- Drives and carries one propeller of a toy quadcopter. Heights are from the top of the bush below it.
- Pinion: PA6, 9 teeth, module 0.4, 20°, shifted +0.3; tip 4.5 mm across, 13.15 mm away, from 0.3 to 3.3 mm high. Reduction about 6.2 to 1.
- Steel shaft: its 1.8 mm end stands from 0.1 to 4.9 mm.
- Propeller: a 4.5 mm bore with two flats 3.7 mm apart, from 3.1 to 11 mm high. A 1.7 x 5 mm screw enters from above, its head seated at 11.9 mm.
- The gear turns in a tray of 12 mm radius.
- 7.5 mN·m at 5,000 rpm, and 0.5 N of upward pull.
- Runs dry and uncovered. Keep it light.
- Quantity: 400,000 a year.

The ratio asks for 56 teeth. That gives a tip diameter of 23.2 mm, which leaves 0.4 mm to the tray. Acetal is the material: it slides well against the PA6 pinion without grease, and it moulds accurately.

The toothed disc is 1.6 mm thick, inside the pinion's height. Six holes of 3.9 mm take out about 0.16 g.

One moulding also forms the drive. A 4.4 mm spigot with flats 3.6 mm apart fills the propeller's bore with 0.1 mm of play, so torque goes through the flats and the screw only holds the propeller down. The screw's pilot, 1.35 mm across and 4.7 mm deep, ends 1.3 mm above the shaft's seat.

That seat is 1.72 mm across and 4.9 mm deep, a press of 0.08 mm on the shaft. Below the disc a short hub ends 0.1 mm above the bush, so only the hub can touch it.

CAD program (CadQuery, mm):

```python
"""Main gear. Heights are the whole craft's: the top of the bush below the gear is at z = 31.1."""

import math
import cadquery as cq

DRAFT = 0.6
PLAY = 0.1
PILOT_D = 1.35
PILOT_DEPTH = 4.7
MODULE, PRESSURE_ANGLE = 0.4, 20
GEAR_TEETH = 56
TOOTH_THINNING = 0.04
GEAR_TIP_R = 11.6
GEAR_TOP, GEAR_FACE = 34, 1.6
GEAR_HOLES, GEAR_HOLE_D, GEAR_HOLE_R = 6, 3.9, 6.4
SPIGOT_D, SPIGOT_FLATS, SPIGOT_TOP = 4.4, 3.6, 42.1
TRAY_FLOOR = 31
TUBE_Z = 16.2
SHAFT_SEAT_D = 1.72
SHAFT_GRIP = 4.8
BUSH_L = 3
UPPER_BUSH_Z = TRAY_FLOOR + PLAY - BUSH_L
LOWER_BUSH_Z = TUBE_Z - 2 * PLAY
JOURNAL = (LOWER_BUSH_Z - PLAY, UPPER_BUSH_Z + BUSH_L + PLAY)


def polar(r, degrees):
    return r * math.cos(math.radians(degrees)), r * math.sin(math.radians(degrees))


def plane_at(z):
    return cq.Workplane("XY", origin=(0, 0, z))


def peg(d, z0, z1, angle=DRAFT):
    """A round boss or core pin, d across at z0, that narrows toward z1."""
    return plane_at(z0).circle(d / 2).extrude(z1 - z0, taper=angle)


def keyed(d, flats, z0, z1):
    """The round spigot with two flats that drives a propeller."""
    return peg(d, z0, z1).intersect(plane_at(z0).rect(2 * d, flats).extrude(z1 - z0, taper=DRAFT))


def teeth(count, tip, z):
    """An involute spur outline with a tooth on +x; each flank is one arc."""
    pitch, alpha = MODULE * count / 2, math.radians(PRESSURE_ANGLE)
    base, root = pitch * math.cos(alpha), pitch - 1.25 * MODULE
    thick = MODULE * math.pi / 2 - TOOTH_THINNING
    mid = (root + tip) / 2

    def involute(a):
        return math.tan(a) - a

    def at(r, k, side):
        half = math.degrees(thick / (2 * pitch) + involute(alpha) - involute(math.acos(base / r)))
        return polar(r, 360 * k / count + side * half)

    profile = plane_at(z).moveTo(*at(root, 0, -1))
    for k in range(count):
        if k:
            profile = profile.lineTo(*at(root, k, -1))
        profile = (
            profile.threePointArc(at(mid, k, -1), at(tip, k, -1))
            .lineTo(*at(tip, k, 1))
            .threePointArc(at(mid, k, 1), at(root, k, 1))
        )
    return profile.close()


def make_main_gear():
    under = GEAR_TOP - GEAR_FACE
    holes = (
        plane_at(GEAR_TOP)
        .polarArray(GEAR_HOLE_R, 30, 360, GEAR_HOLES)
        .circle(GEAR_HOLE_D / 2)
        .extrude(-GEAR_FACE, taper=1)
    )
    return (
        teeth(GEAR_TEETH, GEAR_TIP_R, under)
        .extrude(GEAR_FACE)
        .cut(holes)
        .union(peg(SPIGOT_D, under, JOURNAL[1]))
        .union(keyed(SPIGOT_D, SPIGOT_FLATS, GEAR_TOP, SPIGOT_TOP))
        .cut(peg(PILOT_D, SPIGOT_TOP, SPIGOT_TOP - PILOT_DEPTH))
        .cut(peg(SHAFT_SEAT_D, JOURNAL[1], JOURNAL[1] + SHAFT_GRIP + PLAY, 0))
    )


result = make_main_gear()
```
